Needed: 12 a year of the wall that closes the tail of a rover's body and carries its electrical controls. x = 0 is the middle; heights are from the ground.

Neighbours:
- side walls, inner faces 449 mm apart
- floor, 3 mm thick, underside at 115, tabs 50 wide at x -180, 0 and 180
- two inner walls, 3 mm thick, centred at x ±178.5, tabs 36 high at height 154
- cover: M4 screws at x -197, 0 and 197, height 243; foam whose lower face is at 255.5, to be pressed by 1 mm
- a guard fin, 5 mm thick, underside at 150, tabs 30 wide at x ±70

To be held, in reach of a gloved hand above the fin: breather M12 (nut 17 across flats), switch M12 (body 29 x 17.5), breaker M12 (50 x 17.5), fuse holder 15 mm (body 20 round), socket M16 (body 19 round). Inside, a 28.5 mm square diode block with one M4 fixing needs cooling. Rain and mud.

One flat blank of 3 mm 5052-H32, laser-cut, does the whole job. All the openings come in the same cut, and the sheet welds to its neighbours. It is 449 mm wide and reaches height 256.5, so its top edge presses the foam by 1 mm.

The five fittings stand in one row at height 180, 25 mm above the fin's top. Their order and spacing follow the bodies behind the wall. The breaker, the widest, sits in the middle. The switch is 45 mm away, which leaves 5.5 mm between them. Each hole is 0.3 mm over its thread.

The diode goes on a pressed M4 stud at x 25, height 212. There the wall itself is its heat sink, and the block clears the breaker's body by 9 mm.

Slots and notches 0.2 mm over the tabs of floor, inner walls and fin locate them for welding. The cover's three screws get clinch nuts.

The part in CadQuery (millimetres):

```python
"""Rear wall."""

import cadquery as cq

SHEET = 3
PLATE = 5
TAB_PLAY = 0.2
EDGE_BREAK = 0.3  # brushed onto the open edges of pieces too long for the tumbler
CLINCH = {3: (4.2, 6.3, 1.5), 4: (5.4, 7.9, 2), 5: (6.4, 8.7, 2), 6: (8.7, 11, 4)}  # shank, body, height
COVER_HALF = 231
APRON_SCREWS = [(x, 243) for x in (-197, 0, 197)]
COVER_PLAY = 0.5
FLOOR_Z = 115
TUB_HALF = COVER_HALF - SHEET - COVER_PLAY
ROOM_HALF = TUB_HALF - SHEET
END_WALL_TOP = {-1: 254.5, 1: 256.5}  # front and rear
END_TABS, END_TAB_L = (-180, 0, 180), 50
INNER_X = 177
INNER_TAB_L = 36
INNER_END_TAB_Z = 154
PANEL_Z = 180
PANEL_PLAY = 0.3
PANEL = {"vent": (-85, 12), "switch": (-45, 12, 9, 29, 20), "breaker": (0, 12, 9, 50, 45), "control fuse": (45, 15, 8, 20, 36), "socket": (85, 16, 8.5, 19, 7.5)}  # x, thread, neck, width, depth
FIN_Z = 150
FIN_TABS = (-70, 70)
FIN_TAB_L = 30
DIODE_AT = (25, 212)
SIDES = (-1, 1)


def end_wall(end):
    return (
        cq.Workplane("XY")
        .moveTo(0, (FLOOR_Z + END_WALL_TOP[end]) / 2)
        .rect(2 * ROOM_HALF, END_WALL_TOP[end] - FLOOR_Z)
        .extrude(SHEET)
        .pushPoints([(x, FLOOR_Z) for x in END_TABS])
        .rect(END_TAB_L + TAB_PLAY, 2 * SHEET)
        .cutBlind(SHEET)
        # The outline, on both faces
        .faces("|Z")
        .edges()
        .chamfer(EDGE_BREAK)
        .pushPoints([(side * (INNER_X + SHEET / 2), INNER_END_TAB_Z) for side in SIDES])
        .rect(SHEET + TAB_PLAY, INNER_TAB_L + TAB_PLAY)
        .cutBlind(SHEET)
        .pushPoints(APRON_SCREWS)
        .circle(CLINCH[4][0] / 2)
        .cutBlind(SHEET)
    )


# Every cutter stands on the XY plane and goes up through the sheet
cutters = cq.Workplane("XY").pushPoints([DIODE_AT]).circle(4 / 2).extrude(SHEET)  # clinch stud M4
for x, d, *_ in PANEL.values():
    cutters = cutters.union(
        cq.Workplane("XY").moveTo(x, PANEL_Z).circle((d + PANEL_PLAY) / 2).extrude(SHEET)
    )
cutters = cutters.union(
    cq.Workplane("XY")
    .pushPoints([(x, FIN_Z + PLATE / 2) for x in FIN_TABS])
    .rect(FIN_TAB_L + TAB_PLAY, PLATE + TAB_PLAY)
    .extrude(SHEET)
)

result = end_wall(1).cut(cutters)
```
